- Drops into the teeth of a steel strap and so keeps a spring-loaded arm from rising. Two work side by side, one for each strap.
- Datum: the pawl's pivot, in the unlocked position, in mm.
- Pivot: a fixed 8 mm round spacer.
- Drive: a 3 mm peg at (−9.7, −2.2) turns the pawl 14° into the teeth.
- Strap: 2 thick, teeth 2.4 high at a pitch of 4. It slides over a pin centred at (−16.6, −25.6), with the tooth tips 10.4 from the pin's centre, and rises 7 to 21° toward +X. The pawl should bite right over this pin, which backs the strap.
- Load: the strap pushes the pawl toward its pivot with 405 N.
- Sideways room: 4.4.
- Dust, no grease; 240 a year.

The strap pushes toward the pivot, so the pawl is a short strut with an eye at one end and a nose at the other. This is a flat shape, laser-cut from sheet. It is 4 mm thick, which fits the 4.4 mm room and covers the 2 mm strap.

The nose's corner lies at (−22.6, −12.2), and its rounding of 0.4 mm takes 0.85 mm off the tip. Unlocked, the nose is 15.0 mm from the pin's centre and clears the tooth tips by 4.2 to 4.6 mm. A turn of 14° brings it to 9.3 mm, 1.1 mm deep in the teeth and within 1.6 mm of the point over the pin.

There the nose's front leans 5 to 19° off the tooth's face, so 405 N press on its rounded edge alone, over the strap's 2 mm. By Hertz that makes about 4200 MPa, which is past yield, so edge and tooth bed in until they touch over nearly 0.1 mm of height. The nose also rides over teeth each time it engages. Hence stainless 420, hardened after cutting.

The eye has a radius of 6.5 mm round a bore of 8.15 mm, so it turns freely without grease. The peg's hole is 3.2 mm. Both holes are drilled in a jig before hardening.

CAD program (FreeCAD, mm):

```python
"""Lock pawl. One for each strap."""

import math
import FreeCAD as App
import Part
from FreeCAD import Vector

SPACER_D = 8
PAWL_T = 4


def outline(corners):
    """A face through corners (x, y, radius)."""
    points = [Vector(x, y, 0) for x, y, r in corners]
    ends, edges = [], []
    for k, p in enumerate(points):
        a, b = (points[k - 1] - p).normalize(), (points[(k + 1) % len(points)] - p).normalize()
        r, half = corners[k][2], a.getAngle(b) / 2
        middle = p + (a + b).normalize() * (r / math.sin(half) - r)
        ends.append((p + a * (r / math.tan(half)), middle, p + b * (r / math.tan(half)), r))
    for k, (start, middle, end, r) in enumerate(ends):
        edges.append(Part.LineSegment(ends[k - 1][2], start).toShape())
        if r:
            edges.append(Part.Arc(start, middle, end).toShape())
    return Part.Face(Part.Wire(edges))


INSIDE_R = 3  # all inside corners of the outline
PAWL_EDGE = [(-22.6, -12.2, 0.4), (-18.5, -8.7, INSIDE_R), (0, -5.5, 0), (0, 6, 0), (-10, 3.2, 12), (-21.4, -6.6, 2)]
PAWL_EYE = 6.5
PAWL_BORE = SPACER_D + 0.15
PAWL_PEG = (-9.7, -2.2)
PEG_HOLE = 3.2

pawl = outline(PAWL_EDGE).extrude(Vector(0, 0, PAWL_T))
pawl = pawl.fuse(Part.makeCylinder(PAWL_EYE, PAWL_T)).removeSplitter()

# the two upright edges where the arm meets the eye
corners = []
for e in pawl.Edges:
    c = e.CenterOfMass
    if abs(c.z - PAWL_T / 2) < 1e-3 and c.x < 0 and abs(math.hypot(c.x, c.y) - PAWL_EYE) < 1e-3:
        corners.append(e)
pawl = pawl.makeFillet(INSIDE_R, corners)

pawl = pawl.cut(Part.makeCylinder(PAWL_BORE / 2, PAWL_T + 2, Vector(0, 0, -1)))
pawl = pawl.cut(Part.makeCylinder(PEG_HOLE / 2, PAWL_T + 2, Vector(*PAWL_PEG, -1)))

result = pawl
Part.show(result)
```
